An air cylinder works a small vacuum valve. This part closes its rod end, seals the rod and lets in the opening air. Distances run along the rod from the flat flange that the part sits on.

- Flange: a guide bush's collar, 16.96 mm across, stands 2 mm out of it and centres the part
- Rod: 11.94 mm, guided by that bush, slides 22.5 mm; FKM O-ring 11.5 × 2 mm
- Cylinder: centred by this part in a 52 mm register, 8 mm deep; an O-ring round the part seals the first 2.1 mm
- Air: arrives through one radial 5 mm hole centred at 5 mm, from a tube of 2.5 mm bore; leaves toward the piston
- Piston: its 22 mm hub stops on the part at 8 mm, with 1,080 N (5.5 bar on a 50 mm bore)
- Fitted at any angle
- Up to 100 °C
- Mass: up to 50 g
- 400 a year

The part has to centre, seal and pass air within 8 mm of length. Nearly all of it is round about one axis, so I turn it from aluminium 6061-T6. It weighs about 38 g; in steel it would be 110 g.

A 17 mm recess, 2.5 mm deep, sits on the collar, and the 51.96 mm outside carries the cylinder with 0.04 mm of play. The cylinder is thus centred on the rod. The 12.3 mm bore leaves 0.18 mm round the centred rod, so the bush guides it and not the head. The seal groove, 15.1 mm across, presses the 2 mm cord into 1.58 mm.

A 3 mm wide groove round the outside lies over the air hole, so the part needs no angular setting. Two 2 mm holes lead from it to the piston side, outside the hub. Together they open 6.3 mm², against 4.9 mm² in the tube.

The hub bears on 261 mm²: 1,080 / 261 = 4 MPa.

CAD program (build123d, mm):

```python
"""Cylinder head. It sits on the bush's collar and centres the cylinder. Air comes round its groove and through the feed holes.

z = 0 is the face on the flange; the piston side lies at z = -8, so the brief's distances are negative z here.
"""

from build123d import *

ROD_BORE = 12
REGISTER_D = 17
REGISTER_PLAY = 0.04
HEAD_D = 52
HEAD_T = 8


def half_section(points):
    """The sketch of a turned piece, from (radius, z) corners."""
    with BuildSketch(Plane.XZ) as section:
        Polygon(*points, align=None)
    return section.sketch


def groove(r, root, z, width):
    return [(r, z), (root, z), (root, z + width), (r, z + width)]


AIR_GROOVE = ((HEAD_D - REGISTER_PLAY) / 2, HEAD_D / 2 - 3.5, -6.5, 3)
ROD_GROOVE = (ROD_BORE / 2 + 0.15, ROD_BORE / 2 + 1.55, -6.7, 2.7)
FEED_D, FEED_HOLES = 2, PolarLocations(HEAD_D / 2 - 2.4, 2).locations
HEAD_INSIDE = [(REGISTER_D / 2 + 0.3, 0), (REGISTER_D / 2, -0.3), (REGISTER_D / 2, -2.5), (ROD_GROOVE[0], -2.5),
               (ROD_GROOVE[0], -HEAD_T)]

with BuildPart() as head:
    revolve(half_section([*HEAD_INSIDE, (AIR_GROOVE[0], -HEAD_T), (AIR_GROOVE[0], 0)]))
    for seat in (AIR_GROOVE, ROD_GROOVE):
        revolve(half_section(groove(*seat)), mode=Mode.SUBTRACT)
    with Locations((0, 0, -HEAD_T)), Locations(FEED_HOLES):
        Hole(FEED_D / 2, AIR_GROOVE[3])

result = head.part
```
